- Turns on a robot's upright axis and carries the upper arm. 60 a year.
- Datum: that axis, and the base's underside.
- Below: reducer output at z = 166, hub 94, twelve M6 on a 68 circle. A 25 mm cable way comes up its middle.
- Shoulder axis: horizontal, at x = 50, z = 345. The arm there is 124 wide with a 62 radius, and swings 135° forward and 80° back.
- Its reducer output faces one side, 63 from the middle: twelve M6 on a 68 circle. On the other side a hollow 44 mm journal supports it, and the cables pass through.
- Room for the shoulder's motor, 60 × 60 × 130, and its belt.
- Hard stops: the turret holds two pins. One of 14 mm points down at x = 74, y = 0 into a groove in the base; one of 20 mm, at x = 11, z = 322.5 on the cable side, points into a groove in the arm.
- Peak torques: 300 Nm upright, 400 Nm at the shoulder.
- Paint mist. Patterns pay, dies don't.

The arm needs support on both sides, so the turret is a fork on a round foot. Sand-cast A356 gives foot, cheeks and rims in one piece, with 1.2° of draft round the outside of cheeks and rims and 2 mm of stock on the machined faces.

Outside the cheeks the seats for screw heads, motor plate and journal are cast as pads 1 mm proud, which the mill takes off whole. Level with the cheek they would have only 1 mm of stock, which a sand casting's spread can use up. The rims' inner faces and the bosses for screws and stop pin run about 20 mm along the draw, and would tear the sand if they were straight. They have 1.2° too, which costs 0.4 mm of room at the cheek.

The foot's underside runs 88 mm along the draw each side of the parting, so it can't be cast flat either. On the casting it slopes 1.2° down toward the parting, which leaves 3.8 mm to mill at the middle and 2 mm at the sides.

The cheeks stand 128 apart, which leaves 2 mm each side of the arm. At the reducer the cheek is 9 mm thick. The peak of 400 Nm puts 400 / 0.034 / 12 = 1.0 kN on each screw's place. The floor over the lower reducer is 12 mm.

The motor lies across the turret behind and below the shoulder, at x = −41, z = 226. It enters through a window in one cheek and ends 6 mm short of the other. Outside each cheek a rim stands 19 mm proud, for the belt on one side and the cables on the other, and gives the covers a flat seat.

CAD program (CadQuery, mm):

```python
"""Turret."""

import math
import cadquery as cq


def corners(x, y):
    return [(x, y), (-x, y), (-x, -y), (x, -y)]


def flank(y, points):
    """Places at (x, z) on a link's side, looking outward."""
    side = 1 if y > 0 else -1
    plane = cq.Plane((0, y, 0), (1, 0, 0), (0, side, 0))
    return cq.Workplane(plane).pushPoints([(x, -side * z) for x, z in points])


PITCH = {3: 0.5, 4: 0.7}
TAP_DRILL = {3: 2.5, 4: 3.3}
CLEAR = {6: 6.6}
DRILL_POINT = 140
LEAD_IN = 0.5
PRESS = 0.02
SLIP = 0.04
TENSION = 1.5  # slot travel each way
DRAFT = 1.2
STOCK = 2  # machining stock on castings
WALL = 6
J1_GEAR = {"hub": 94, "hub_circle": 68, "hub_screw": 6, "count": 12}
J2_GEAR = {"hub": 86, "hub_circle": 68, "hub_screw": 6, "count": 12, "eye": 30}
LARGE_PLATE = {"length": 90, "width": 66, "corner": 10, "slots": corners(37.5, 18), "window": (65, 63)}
SHOULDER = (50, 345)
J1_FACE = 166
J2_FACE = 63
PILOT_DEPTH, RUNNING_GAP = 2, 1
HARD_STOPS = {  # the pin's place and size, the groove's depth
    "J1": {"radius": 74, "angle": 0, "pin": 14, "length": 26, "groove": 7},
    "J2": {"radius": 45, "angle": 210, "pin": 20},
}
GROOVE_PLAY = 0.5
ZERO_PIN = 4 + SLIP / 2
ZERO_DEPTH = 6
ZERO_AT = (18, 31)
J1_ZERO_ANGLE = 20
TURRET_LINE = [(*SHOULDER, 63), (-88, 245, 16), (-90, 190, 14), (40, 192, 16)]  # x, z, radius
TURRET_WEB = 72
TURRET_RIM = 92
TURRET_SCREWS = [(91, 382), (16, 388), (-32, 330), (-79, 270), (-94, 186), (9, 184), (77, 264)]
SKIRT_R, SKIRT_TOP_R, SKIRT_TOP = 88, 78, 205
TURRET_FLOOR, TURRET_DECK, TURRET_BROW = 178, 248, 55
TURRET_ROOM = (-80, 43)
NOTCH_X, NOTCH_LINE = -87, [(-52, 165), (52, 165), (30, 196), (14, 240), (-14, 240), (-30, 196)]
J2_MOTOR, TURRET_WINDOW, PLUG_HOLE = (-41, 226), (15.5, 217, 53, 58), 32
DECK_SCREWS = [(x, y) for x in (-94, 49) for y in (-38, 38)]
TRUNNION_D = 60
TRUNNION_PILOT = 44
TRUNNION_CIRCLE = 52
CHEEK_EDGE = 4
J1_TUBE_SEAT = 29
SADDLE_LENGTH = 70
TURRET_SADDLE = (18, 268)


def holes(places, d, depth):
    return places.circle(d / 2).extrude(-depth)


def spun(points):
    """A solid of revolution about z through (radius, z)."""
    return cq.Workplane("XZ").polyline(points).close().revolve(360, (0, 0, 0), (0, 1, 0))


def sink(places, points):
    tool = spun(points).val()
    return places.eachpoint(lambda at: tool.moved(at), True)


def tapped(places, d, depth):
    """Blind threads, drilled three pitches deeper."""
    core, floor = TAP_DRILL[d] / 2, depth + 3 * PITCH[d]
    point = core / math.tan(math.radians(DRILL_POINT / 2))
    return sink(places, [(0, 0), (d / 2, 0), (d / 2, -depth), (core, -depth), (core, -floor), (0, -floor - point)])


def pin_holes(places, d, depth):
    """Blind reamed holes that end in the drill's point."""
    return sink(places, [(0, 0), (d / 2, 0), (d / 2, -depth), (0, -depth - d / 2 / math.tan(math.radians(DRILL_POINT / 2)))])


def seat(at, d, depth):
    """A bored seat with its lead-in."""
    return sink(at, [(0, 0), (d / 2 + LEAD_IN, 0), (d / 2, -LEAD_IN), (d / 2, -depth), (0, -depth)])


def oblong(x, z, width, height, corner, y0, y1):
    """A rounded block round (x, z) from y0 down to y1."""
    return (
        cq.Workplane("XZ", origin=(x, y0, z))
        .rect(width, height)
        .extrude(y0 - y1)
        .edges("|Y")
        .fillet(corner)
    )


def wrap(plane, circles, grow=0.0):
    """The outline that a band takes round circles (x, y, radius), listed anticlockwise."""
    pairs = list(zip(circles, [*circles[1:], circles[0]]))
    normals = [math.atan2(b[1] - a[1], b[0] - a[0]) - math.acos((a[2] - b[2]) / math.dist(a[:2], b[:2])) for a, b in pairs]

    def on(circle, angle):
        return circle[0] + (circle[2] + grow) * math.cos(angle), circle[1] + (circle[2] + grow) * math.sin(angle)

    outline = plane.moveTo(*on(circles[0], normals[-1]))
    for k, (a, b) in enumerate(pairs):
        sweep = (normals[k] - normals[k - 1]) % math.tau
        outline = outline.threePointArc(on(a, normals[k - 1] + sweep / 2), on(a, normals[k])).lineTo(*on(b, normals[k]))
    return outline.close()


def drawn_in(y):
    """How far the draft has drawn an outline in at y from the parting."""
    return -abs(y) * math.tan(math.radians(DRAFT))


def bay(side):
    """The room inside a rim, which widens outward for the draft and leaves the bosses for screws and stop pin."""
    top = TURRET_RIM + STOCK
    depth = top - TURRET_WEB - 1

    def bosses(places, r):
        return sink(places, [(0, 0), (r, 0), (r - drawn_in(depth), -depth), (0, -depth)])

    room = (
        wrap(cq.Workplane("XZ", origin=(0, top, 0)), TURRET_LINE, drawn_in(TURRET_RIM) - WALL)
        .extrude(depth, taper=DRAFT)
        .cut(bosses(flank(top, TURRET_SCREWS), 5.5))
    )
    if side < 0:
        pin = flank(-top, [stop_pin("J2", SHOULDER)])
        room = room.mirror("XZ").cut(bosses(pin, HARD_STOPS["J2"]["pin"] / 2 + WALL))
    return room


def hub_holes(at, gear, depth):
    """The holes for the screws and the dowel of a reducer's output."""
    screws = at.polarArray(gear["hub_circle"] / 2, 180 / gear["count"], 360, gear["count"])
    dowel = at.pushPoints([(-gear["hub_circle"] / 2, 0)])
    return holes(screws, CLEAR[gear["hub_screw"]], depth).union(holes(dowel, gear["hub_screw"] + SLIP / 2, depth))


def stop_pin(axis, centre=(0, 0)):
    radius, angle = HARD_STOPS[axis]["radius"], math.radians(HARD_STOPS[axis]["angle"])
    return centre[0] + radius * math.cos(angle), centre[1] + radius * math.sin(angle)


def turret_blank():
    return (
        wrap(cq.Workplane("XZ"), TURRET_LINE)
        .extrude(TURRET_RIM, taper=DRAFT)
        .mirror("XZ", union=True)
        .union(skirt())
    )


def skirt():
    """The round foot."""
    bottom = J1_FACE - PILOT_DEPTH
    return spun([(0, bottom), (SKIRT_R, bottom), (SKIRT_R, TURRET_FLOOR - 4), (SKIRT_TOP_R, SKIRT_TOP - 12), (40, SKIRT_TOP), (0, SKIRT_TOP)])


def turret_casting():
    gap, floor, (back, front) = J2_FACE + RUNNING_GAP, TURRET_FLOOR + STOCK, TURRET_ROOM
    waist = NOTCH_LINE[2][1]
    notch = (
        cq.Workplane("YZ", origin=(-120, 0, 0))
        .polyline(NOTCH_LINE)
        .close()
        .extrude(NOTCH_X - 1.5 + 120)
        .edges("|X")
        .filter(lambda e: abs(e.Center().z - waist) < 0.01)
        .fillet(60)
        .edges("|X and >Z")
        .fillet(10)
    )
    between = (
        cq.Workplane("XZ", origin=(0, gap, 0))
        .polyline([(-130, TURRET_DECK), (TURRET_BROW, TURRET_DECK), (TURRET_BROW + 40, TURRET_DECK - 40), (150, 450), (-130, 450)])
        .close()
        .extrude(2 * gap)
    )
    room = (
        cq.Workplane("XZ", origin=(0, gap, 0))
        .polyline([(back, floor + WALL), (-45, floor), (front, floor), (front, 280), (back, 280)])
        .close()
        .extrude(2 * gap)
        .edges(cq.selectors.NearestToPointSelector((back, 0, floor + WALL)))
        .fillet(3)
        .edges(cq.selectors.NearestToPointSelector((front, 0, floor)))
        .fillet(1.5)
    )
    casting = (
        turret_blank()
        .cut(notch)
        .cut(between)
        .edges()
        .filter(lambda e: abs(abs(e.Center().y) - gap) < 0.01 and e.Center().z > TURRET_DECK + 1)
        .fillet(CHEEK_EDGE)
        .cut(room)
    )
    for side in (-1, 1):
        casting = casting.cut(bay(side))
    pad = cq.Workplane("XZ", origin=(SHOULDER[0], gap, SHOULDER[1])).circle(J2_GEAR["hub"] / 2).extrude(RUNNING_GAP)
    plug = cq.Workplane("XZ", origin=(J2_MOTOR[0], 0, J2_MOTOR[1])).circle(PLUG_HOLE / 2).extrude(TURRET_WEB + 1)
    return (
        casting.union(pad)
        .cut(oblong(*J2_MOTOR, *LARGE_PLATE["window"], 4, 100, 0))
        .cut(oblong(*TURRET_WINDOW, 8, 0, -TURRET_WEB - 1))
        .cut(plug)
    )


def make_turret():
    drive = cq.Workplane(cq.Plane((SHOULDER[0], TURRET_WEB, SHOULDER[1]), (1, 0, 0), (0, 1, 0)))
    under = cq.Workplane(cq.Plane((0, 0, J1_FACE - PILOT_DEPTH), (1, 0, 0), (0, 0, -1)))
    floor = cq.Workplane("XY", origin=(0, 0, TURRET_FLOOR))
    deck = cq.Workplane("XY", origin=(0, 0, TURRET_DECK))
    stop = HARD_STOPS["J1"]
    stop_depth = stop["length"] - RUNNING_GAP - stop["groove"] + GROOVE_PLAY
    zero = holes(cq.Workplane("YZ", origin=(SKIRT_R, 0, J1_FACE + 4)), ZERO_PIN, ZERO_DEPTH).rotate((0, 0, 0), (0, 0, 1), J1_ZERO_ANGLE)

    turret = (
        turret_casting()
        .cut(seat(under, J1_GEAR["hub"], PILOT_DEPTH))
        .cut(floor.circle((J1_GEAR["hub_circle"] + 13) / 2).extrude(STOCK))
        .cut(seat(floor, J1_TUBE_SEAT, 20))
        .cut(hub_holes(floor, J1_GEAR, 20))
        .cut(pin_holes(under.pushPoints([stop_pin("J1")]), stop["pin"] - PRESS, stop_depth))
        .cut(zero)
        .cut(tapped(deck.pushPoints(DECK_SCREWS), 3, 7))
    )
    for side in (-1, 1):
        turret = turret.cut(tapped(flank(side * TURRET_RIM, TURRET_SCREWS), 4, 10))

    recess = (LARGE_PLATE["length"] + 2 * TENSION + 1, LARGE_PLATE["width"] + 2)
    slots = [(J2_MOTOR[0] + x, J2_MOTOR[1] + z) for x, z in LARGE_PLATE["slots"]]
    turret = (
        turret.cut(drive.circle((J2_GEAR["hub_circle"] + 14) / 2).extrude(STOCK))
        .cut(seat(drive, J2_GEAR["eye"], 12))
        .cut(hub_holes(drive, J2_GEAR, 12))
        .cut(oblong(*J2_MOTOR, *recess, LARGE_PLATE["corner"], TURRET_WEB + STOCK, TURRET_WEB))
        .cut(holes(flank(TURRET_WEB, slots), 4, 8))
    )

    return (
        trunnion_seat(turret)
        .cut(holes(flank(-TURRET_RIM, [stop_pin("J2", SHOULDER)]), HARD_STOPS["J2"]["pin"] - PRESS, TURRET_RIM - J2_FACE))
        .cut(holes(flank(-TURRET_WEB - 1, saddle_screws()), 4, 10))
    )


def trunnion_seat(turret):
    at = cq.Workplane("XZ", origin=(SHOULDER[0], -TURRET_WEB, SHOULDER[1]))
    zero_at = (SHOULDER[0] + ZERO_AT[0], SHOULDER[1] + ZERO_AT[1])
    return (
        turret.cut(at.circle((TRUNNION_D + 1) / 2).extrude(25))
        .cut(seat(at, TRUNNION_PILOT, 10))
        .cut(holes(at.polarArray(TRUNNION_CIRCLE / 2, 45, 360, 4), 4, 10))
        .cut(holes(flank(-TURRET_WEB - 1, [zero_at]), ZERO_PIN, 11))
    )


def saddle_screws():
    x, z = TURRET_SADDLE
    return [(x + side * (SADDLE_LENGTH / 2 - 5), z) for side in (-1, 1)]


result = make_turret()
```
